One piece a year is needed to close the rear of a wooden cart frame and to carry the box that holds both driven wheels. Measured from its middle, two side rails butt against its front face at 257 mm each side and a spine at 0, all 38 mm thick and 89 mm high; two posts, 38 mm thick, stand against the same face at 219 mm, two seat boards 89 mm wide lie on top at 140.5 mm, flush with its rear face, and two uprights 89 mm wide and 38 mm thick stand against the rear face at 90.5 mm. The wheels push up with 800 N in all, 141 mm behind the rear face; a skidding stop also drags them back with up to 640 N at the floor, 178 mm below the top face, and the cart is used in the dry.

The part has to join nine timbers and resist 800 N × 141 mm + 640 N × 178 mm = 227 N·m, which tries to peel the uprights off at the bottom.

Spruce of 38 × 89 mm, set on edge, matches the rails' height, so the seat boards lie flat. Sawn to 552 mm, it covers the full ends of both rails. If the rails alone held it, 400 N at each upright would bend it with 67 N·m, or 1.3 MPa.

All holes are drilled in a jig. Each upright gets four screws, two of them only 24.5 mm above the underside. Pivoting on the top edge, those four low screws share 227 / 0.0645 = 3,520 N, about 880 N each. The rail screws sit 26 mm above and below the middle, which leaves 18.5 mm of wood to the edges, three diameters of a 6 mm screw. The seat boards' screws get pilot holes from above.

The model, in FreeCAD:

```python
"""Rear cross member. The origin is at its middle; x runs along it to the right, y points down and z to the front."""

import FreeCAD as App
import Part
from FreeCAD import Vector

THICK, WIDE, EASE = 38, 89, 3  # two-by-four, with eased edges
INNER_HALF = 238  # between the side rails
OUTER_HALF = INNER_HALF + THICK
FRAME_TOP = 178
FRAME_MID, SHELF_TOP = FRAME_TOP - WIDE / 2, FRAME_TOP + THICK
RAIL_REAR = 179
FRAME_REAR = RAIL_REAR - THICK
SHELF_INNER = 96
POST_X = INNER_HALF - THICK / 2
UPRIGHT_REAR = FRAME_REAR - THICK
SPOT_X, SPOT_Z, SPOT_DEPTH = 69, 150, 3  # sunk screw in each upright
SIDES = (1, -1)  # right, left
X, Y, Z = Vector(1, 0, 0), Vector(0, 1, 0), Vector(0, 0, 1)

SHELF_X = SHELF_INNER + WIDE / 2
RAIL_X = INNER_HALF + THICK / 2
CROSS_Y = RAIL_REAR - THICK / 2
WOOD_SCREWS = {"Frame screw": (5, 70), "Heavy screw": (6, 70), "Long screw": (6, 90)}
PILOT, CLEAR = {5: 3.3, 6: 4}, {5: 5.5, 6: 6.5}
ROW = 26  # of a screw from a timber's middle: three diameters stay to its edge
BUTT_Z, RAIL_Z = (FRAME_MID - 20, FRAME_MID + 20), (FRAME_MID - ROW, FRAME_MID + ROW)

FIXINGS = {  # screw, the way it is driven, its heads
    "rear cross": ("Long screw", Y, [(s * RAIL_X, FRAME_REAR, z) for s in SIDES for z in RAIL_Z]),
    "spine": ("Frame screw", Y, [(0, FRAME_REAR, z) for z in BUTT_Z]),
    "post foot": ("Heavy screw", Y, [(s * POST_X, FRAME_REAR, FRAME_MID) for s in SIDES]),
    "shelves": ("Frame screw", -Z, [(s * SHELF_X + x, CROSS_Y, SHELF_TOP) for s in SIDES for x in (-23, 0, 23)]),
    "box front": ("Heavy screw", -Y, [(s * x, RAIL_REAR, z) for s in SIDES for x, z in ((SPOT_X, BUTT_Z[0]), (100, BUTT_Z[0]), (100, BUTT_Z[1]))]),
    "box rear": ("Frame screw", Y, [(s * SPOT_X, UPRIGHT_REAR + SPOT_DEPTH, SPOT_Z) for s in SIDES]),
}


def hole(at, way, d, depth, countersink=0.0):
    """A drilled hole, depth to the end of its full diameter."""
    tool = Part.makeCylinder(d / 2, depth, at, way)
    tool = tool.fuse(Part.makeCone(d / 2, 0, 0.3 * d, at + way * depth, way))
    if countersink:
        tool = tool.fuse(Part.makeCone(countersink / 2, d / 2, (countersink - d) / 2, at, way))
    return tool


def local(at, way):
    """A point and a direction of the frame in the timber's own coordinates."""
    x, y, z = at
    return Vector(x, FRAME_MID - z, y - CROSS_Y), Vector(way.x, -way.z, way.y)


def timber_holes(size):
    """A clearance hole for each screw that passes through the timber, a pilot hole for each that ends in it."""
    holes = []
    for screw, driven, heads in FIXINGS.values():
        d, length = WOOD_SCREWS[screw]
        for head in heads:
            at, way = local(head, driven)
            through = abs(size.dot(way))
            enters = -through / 2 - at.dot(way)
            if enters + through < length:
                holes.append(hole(at, way, CLEAR[d], through + 1, 2 * d))
            else:
                holes.append(hole(at + way * enters, way, PILOT[d], length - enters + 0.3))
    return holes


length, width, thickness = 2 * OUTER_HALF, WIDE, THICK
timber = Part.makeBox(length, width, thickness, Vector(-length / 2, -width / 2, -thickness / 2))
timber = timber.makeFillet(EASE, [e for e in timber.Edges if abs(e.Length - length) < 0.001])

result = timber.cut(timber_holes(Vector(length, width, thickness)))
Part.show(result)
```
